Before anyone touches the robot, its weapon drum has to be blocked. This pin does that: it is pushed in by hand from the side, and pulled out before a bout.

Take the outer face of the ring magnet on the arm as zero and measure inward.

- Magnet: bore 5 mm. It holds a steel knob, which has a 3.0 mm through bore, 9 long, and sits on zero.
- Arm: a 4.4 mm hole that ends at 48.5.
- Drum: its end is at 50. A ring of slots there is 5 mm wide radially and 5 deep at the sides, 7.5 in the middle. The ribs between the slots are 3 mm wide and come to an edge, and the drum may stand at any angle.

A hand on a tooth can put 105 N sideways on the pin. Dry indoor use; ten a year.

The drum can stop with a rib right in front of the hole, so the pin has to find its own way. I give it a 2 mm long point, down to 0.2 mm across: against the rib's edge it turns the drum aside. A 0.8 mm tip is too blunt: where the edge stands within 0.4 mm of the pin's middle, the flat lands on it, and the pin stops about 6 mm short with the drum still free. The 0.2 mm tip can still land there, but only within 0.1 mm to each side. That is less than the pin's 0.2 mm of play each way, so a wiggle of the knob slips it off the edge. The pin is home only when the knob sits on the magnet.

A 4 mm shank runs with 0.4 mm of play in the arm. It is 56.2 mm long, so it stands 6.2 mm inside the drum and stops short of the slot's roof. The hand load acts about 4.6 mm beyond the arm: 105 × 4.6/6.28 = 77 MPa. Plain S355 steel has ample reserve.

The outer end steps down to a spigot of 3.01 mm, 8 long, which is pressed into the knob with a drop of oil; its shoulder sets the knob's place. A 3.03 mm spigot is too tight: 0.03 mm on 3 mm is 1%, and S355 yields at 0.17%, so it may crush or seize before the shoulder is home. With 0.01 mm, or 0.33%, the steel still gives a little, as it does round many a small dowel pin, and that does no harm here; the joint only has to outhold the magnet. A drilled bore can come out wider than the spigot, so I ask the knob's designer to have it reamed to 3.0 mm. Bright rod already has the right diameter, so only the two ends are turned. The pin is then blackened against rust.

The model, in CadQuery:

```python
"""Lock pin. z = 0 is the point; the spigot at the other end is pressed into the knob."""

import cadquery as cq

EDGE = 0.4  # broken edges and lead-ins
BODY_W = 180
LOCK_D = 4
LOCK_FROM = 33.8
LOCK_POINT = 2
LOCK_TIP = 0.2  # narrower than the pin's play in the arm, so that it slips off a rib's edge
LOCK_L = BODY_W / 2 - LOCK_FROM
KNOB_L = 9
KNOB_BORE = 3
KNOB_FIT = 0.01  # press fit in a reamed bore

SPIGOT_R = (KNOB_BORE + KNOB_FIT) / 2
PIN_L = LOCK_L + KNOB_L - 1

pin = (
    cq.Workplane("XZ")
    .polyline(
        [
            (0, 0),
            (LOCK_TIP / 2, 0),
            (LOCK_D / 2, LOCK_POINT),
            (LOCK_D / 2, LOCK_L),
            (SPIGOT_R, LOCK_L),
            (SPIGOT_R, PIN_L),
            (0, PIN_L),
        ]
    )
    .close()
    .revolve(360, (0, 0), (0, 1))
    .faces(">Z")
    .edges()
    .chamfer(EDGE)
)

result = pin
```
